- Two uses on a research vehicle, preferably with one part: two uprights for an electronics box, and one bar across a camera boom.
- Upright, heights from its lowest M8 bolt: box bolts at 76.2 and 482.6 mm, a tie at 508 mm. All bolts run fore and aft.
- Bar, from the bolt at one boom tube: the other boom tube at 431.8 mm, camera hangers at 152.4 and 279.4 mm. Boom bolts are vertical, hanger bolts horizontal.
- The upright's lowest bolt holds it to the front of a cross tube 50.8 mm square. The boom tubes and camera hangers are 25.4 mm square.
- The box weighs about 7 kg, its centre some 110 mm ahead of the uprights' middle; allow three times that on bumps.
- Users will shift equipment by hand between trials, outdoors.
- Three a year.

Every position asked for is a multiple of 25.4 mm, so a row of holes at that pitch serves both uses and later changes. The upright needs holes 0, 3, 19 and 20, which makes 21 holes the shortest row. The bar uses 0, 6, 11 and 17 and simply runs on past the boom.

Bolts come from two directions, so each station is drilled 9 mm through both pairs of walls. The first hole lies half a pitch from the end, giving 533.4 mm in all.

The section is S235 tube, 25.4 mm square with a 2 mm wall. Three times the box's weight gives about 11 N m on each upright, some 13 MPa at a drilled section. Stiffness and clamping matter more than strength here.

It is sawn, drilled and zinc plated. The ends stay open to the hand, so their edges are broken by 0.3 mm inside and out.

CAD program (CadQuery, mm):

```python
"""Perforated 21. Perforated tube of count holes; the first lies half a pitch from its end."""

import cadquery as cq

INCH = 25.4
LIGHT_TUBE = (INCH, INCH, 2, 2.5)  # w, h, wall, r
EDGE_BREAK = 0.3  # pieces too long for the tumbler are dressed by hand before they are coated
CLEAR = {3: 3.4, 4: 4.5, 5: 5.5, 6: 6.6, 8: 9, 10: 11, 12: 13.5}

count = 21
w, h, wall, r = LIGHT_TUBE
length = count * INCH
holes = [((k + 0.5) * INCH, 0) for k in range(count)]

bore = (
    cq.Workplane("YZ")
    .rect(w - 2 * wall, h - 2 * wall)
    .extrude(length)
    .edges("|X")
    .fillet(r - wall)
)
part = (
    cq.Workplane("YZ")
    .rect(w, h)
    .extrude(length)
    .edges("|X")
    .fillet(r)
    .cut(bore)
    .faces("<X or >X")
    .edges()
    .chamfer(EDGE_BREAK)
)

for plane in ("XZ", "XY"):
    drills = cq.Workplane(plane).pushPoints(holes).circle(CLEAR[8] / 2).extrude(w, both=True)
    part = part.cut(drills)

result = part
```
